A nailer's cylinder passes some of its driving air into a chamber round it, to push the piston back afterwards. That air may leave the cylinder through a row of holes but must not come back through them. This part is the one-way valve.

- Seat: a groove round the aluminium sleeve, 55 mm in diameter and 13.8 mm long, between shoulders 59 mm in diameter.
- Twenty holes of 2 mm, evenly spaced, centred 9.5 mm above the groove's lower shoulder.
- The chamber's outer wall is 67 mm in diameter.
- Up to 8.3 bar in either direction, once each way at every nail; it should open at well under 0.5 bar.
- Air with oil mist.
- Put on by hand, without fasteners. Yearly need: 30,000.

A stretched rubber ring does the whole job: air under it lifts it, and air outside presses it shut. I mould it in nitrile, for the oil.

Its bore is 54.4 mm, so the 55 mm groove stretches it by 1.1%. That grips it with only a few hundredths of a bar, so little air pressure should lift it; a test must confirm this. It is 13.5 mm long, which leaves 0.3 mm in the groove.

The section has two parts. The lower 6 mm is 2.5 mm thick and stays put behind the shoulder. Above a short slope the wall is 1.5 mm thick; this lip covers the holes and does the lifting. When the chamber pushes back, each hole loads the lip with 3.14 mm² x 0.83 MPa = 2.6 N. Spread over the sheared edge, 2π x 1.5 = 9.4 mm², that is 0.3 MPa, so the rubber is not pushed through.

The part in CadQuery (millimetres):

```python
"""Check band."""

import cadquery as cq

# A half section (r, z), revolved about z.
result = (
    cq.Workplane("XZ")
    .polyline([(27.2, 0), (29.7, 0), (29.7, 6), (28.7, 7), (28.7, 13.5), (27.2, 13.5)])
    .close()
    .revolve(360, (0, 0, 0), (0, 1, 0))
)
```
